Between fuselage and boom, the right wing of an unmanned aircraft is twisted by its lift rotors. This part closes the top of the box between the two wing spars and carries that twist as a shear flow of up to 12 N/mm. From the wing's leading edge, the front spar's front face is at 123 mm and the rear spar's back face at 230 mm; the end ribs' outer faces are 5 and 491 mm from the root. It lies directly under a 0.95 mm plastic skin and follows its curve, of about 1 m radius. Spanwise wooden strips, 3 mm wide, support it from below at 159 and 193 mm. 120 a year are needed.

Shear in a closed box needs a stiff, continuous sheet, and every gram in the wing counts. 7075-T6 sheet of 0.4 mm carries 12 N/mm at 12 / 0.4 = 30 MPa, so strength is no problem. Buckling decides: between the wooden strips and the spars the free width is at most about 32 mm, and there the sheet buckles only at about 55 MPa.

The blank, 107 mm wide and 486 mm long, is cut by laser and rolled lightly to the wing's curve. It has no holes. Adhesive joins it to both spars, the ribs, the strips and the skin, which spreads the shear along all its edges and adds no screw heads under a smooth surface.

The model, in build123d:

```python
"""Box top right.

x runs aft, with the wing's leading edge at 587; y runs outward from the wing's root, z up from its chord.
"""

import functools
import math
from build123d import *

BOND = 0.15  # glue line between a skin and what lies under it
DROOP = 4
SPAR_X = 710
STUB_Y, JOINT_Y = 150, 684  # where the centre panel and the outer panel begin
NOSE_X, ROOT_TAIL_X, JOINT_TAIL_X = 587, 962, 918  # leading and trailing edges of the centre wing
FOIL = ((0, 0), (0.008, 0.07), (0.2, 0.135), (0.6, 0.08))  # control points of one side of the section, up to its trailing edge
FOIL_INSET, FOIL_END_SLOPE = ((1, 0), (1.1, 1.45), (0, 0.8), (0, 1.35)), 0.2  # how its points move for each mm of wall
UPPER = 1
SKIN, TRAILING = 0.95, 0.6  # 1 mm sheet, as drawn over the tool, and as trimmed at the trailing edge
THICK_RIB = 6
CENTRE_SPAR = 4
REAR_SPAR_X = 813
BOX = 0.4  # covers that close the centre spars into a torque box, which carries the booms' pitching moment
CENTRE_RIBS = (8, 135, 262, 390, 488)


def tan(angle):
    return math.tan(math.radians(angle))


def block(x0, x1, y0, y1, z0, z1):
    return Solid.make_box(x1 - x0, y1 - y0, z1 - z0, Plane((x0, y0, z0)))


def surface(nose, tail, y, side, wall=0, edge=TRAILING):
    """The upper or lower curve of a wing section, one wall in from its outside."""
    chord, end = tail - nose, (tail - max(wall - edge, 0) / (FOIL_END_SLOPE * abs(side)), y, math.copysign(max(edge - wall, 0), side))
    return Edge.make_bezier(*[(nose + u * chord + wall * aft, y, h * chord * side - wall * math.copysign(down, side)) for (u, h), (aft, down) in zip(FOIL, FOIL_INSET)], end)


def layer(plan, span, side, wall, thickness, x0, x1):
    """A thin sheet that follows a panel's surface between two x, one wall in from its outside."""
    rims = []
    for y in span:
        outer, inner = (surface(*plan(y), y, side, depth) for depth in (wall, wall + thickness))
        rims.append(Wire([outer, Edge.make_line(outer @ 1, inner @ 1), inner, Edge.make_line(inner @ 0, outer @ 0)]))
    return Solid.make_loft(rims, ruled=True) & block(x0, x1, -2000, 2000, -60, 60)


def centre_plan(y):
    return NOSE_X, ROOT_TAIL_X + (JOINT_TAIL_X - ROOT_TAIL_X) * y / CENTRE_SPAN


JOINT_DROP = (JOINT_Y - STUB_Y) * tan(DROOP)
CENTRE_SPAN = math.hypot(JOINT_Y - STUB_Y, JOINT_DROP)
UNDER_SKIN = SKIN + BOND
BOX_X, BOX_Y = (SPAR_X, REAR_SPAR_X + CENTRE_SPAR), (CENTRE_RIBS[0] - THICK_RIB / 2, CENTRE_RIBS[-1] + THICK_RIB / 2)


@functools.cache
def make_box_cover_right(side):
    """Rolled to the wing's curve, and bonded to both spars, the ribs and the skin"""
    with BuildPart() as cover:
        add(layer(centre_plan, BOX_Y, side, UNDER_SKIN, BOX, *BOX_X))
    return cover.part


result = make_box_cover_right(UPPER)
```
